A drone's motor has open cooling windows in the end face of its spinning bell, and crop spray drifts in through them. We want a ring on the bell that throws air and droplets outward, away from those windows.

Datum is the bell's flat end face, on the rotor axis. The bell is 109 mm across. Its windows reach out to about 47 mm radius and must stay open. Two M3 threads are at 44 mm radius, opposite each other. The propeller blades' roots pass 15 mm above the face.

It turns either way, at up to 2,500 rpm, in spray, dust and sun. With eight motors on each machine, the yearly need is 160,000.

At 160,000 a year this has to be one moulding from a simple two-part tool. PA6-GF30 is stiff enough to stay flat on two screws. The speed is harmless: the rim runs at 17 m/s, which gives about 0.4 MPa of hoop stress.

The ring is 2 mm thick, from 100 to 130 mm across, so it lies wholly outside the windows. Only two small tabs reach in to the M3 screws.

On top stand 24 straight radial vanes, 4 mm high. Because they are radial they fling air outward whichever way the motor turns, so one part fits all eight. Their tips are 6 mm above the bell's face, 9 mm below the blades.

A lip underneath reaches 3.5 mm down round the bell with 0.2 mm of clearance. It centres the ring, and the screws need only hold it down. A second lip, 2.5 mm deep, stiffens the rim.

The part in FreeCAD (millimetres):

```python
"""Fan ring. Its vanes fling air and spray away from the windows in the motor's cap."""

import math
import FreeCAD as App
import Part
from FreeCAD import Vector

DRAFT = 1.5
WALL = 2  # thickness of the ring and its tabs
CLEAR = {3: 3.4, 4: 4.5, 5: 5.5, 6: 6.6}
BELL_D = 109
FAN_D, FAN_SCREWS = 130, [(0, -44), (0, 44)]


def tan(degrees):
    return math.tan(math.radians(degrees))


def outline(x0, x1, y0, y1, z, radius=0):
    """The wire of a rectangle at height z, its corners rounded by radius."""
    if not radius:
        return Part.makePolygon([Vector(x0, y0, z), Vector(x1, y0, z), Vector(x1, y1, z), Vector(x0, y1, z), Vector(x0, y0, z)])
    mid = radius * (1 - math.sqrt(0.5))
    return Part.Wire([
        Part.LineSegment(Vector(x0 + radius, y0, z), Vector(x1 - radius, y0, z)).toShape(),
        Part.Arc(Vector(x1 - radius, y0, z), Vector(x1 - mid, y0 + mid, z), Vector(x1, y0 + radius, z)).toShape(),
        Part.LineSegment(Vector(x1, y0 + radius, z), Vector(x1, y1 - radius, z)).toShape(),
        Part.Arc(Vector(x1, y1 - radius, z), Vector(x1 - mid, y1 - mid, z), Vector(x1 - radius, y1, z)).toShape(),
        Part.LineSegment(Vector(x1 - radius, y1, z), Vector(x0 + radius, y1, z)).toShape(),
        Part.Arc(Vector(x0 + radius, y1, z), Vector(x0 + mid, y1 - mid, z), Vector(x0, y1 - radius, z)).toShape(),
        Part.LineSegment(Vector(x0, y1 - radius, z), Vector(x0, y0 + radius, z)).toShape(),
        Part.Arc(Vector(x0, y0 + radius, z), Vector(x0 + mid, y0 + mid, z), Vector(x0 + radius, y0, z)).toShape(),
    ])


def pad(x0, x1, y0, y1, z0, z1, radius=0):
    """An outline extruded from z0 to z1, narrowing by its draft."""
    inset = (z1 - z0) * tan(DRAFT)
    low = outline(x0, x1, y0, y1, z0, radius)
    high = outline(x0 + inset, x1 - inset, y0 + inset, y1 - inset, z1, radius - inset if radius else 0)
    return Part.makeLoft([low, high], True, True)


def turn(profile):
    """A half section (radius, z) revolved about z."""
    # drawn on the YZ plane, so that the seam of the bore falls inside a tab
    points = [Vector(0, y, z) for y, z in profile]
    face = Part.Face(Part.makePolygon(points + points[:1]))
    return face.revolve(Vector(0, 0, 0), Vector(0, 0, 1), 360)


r = FAN_D / 2
fan = turn([(50, 0), (BELL_D / 2 + 0.2, 0), (BELL_D / 2 + 0.3, -3.5), (BELL_D / 2 + 2, -3.5), (BELL_D / 2 + 2.2, 0), (r - 2, 0), (r - 1.8, -2.5), (r - 0.1, -2.5), (r, 0), (r - 0.1, WALL), (50.1, WALL)])
tabs = [pad(x - 5, x + 5, y * 1.05 - 7, y * 1.05 + 7, 0, WALL, 3) for x, y in FAN_SCREWS]
vane = pad(51.5, r - 0.6, -0.7, 0.7, 1, 6)
vanes = [vane.rotated(Vector(0, 0, 0), Vector(0, 0, 1), 15 * step + 7.5) for step in range(24)]
fan = fan.multiFuse(tabs + vanes).removeSplitter()
for x, y in FAN_SCREWS:
    fan = fan.cut(Part.makeCylinder(CLEAR[3] / 2, 4, Vector(x, y, -1)))

result = fan
Part.show(result)
```
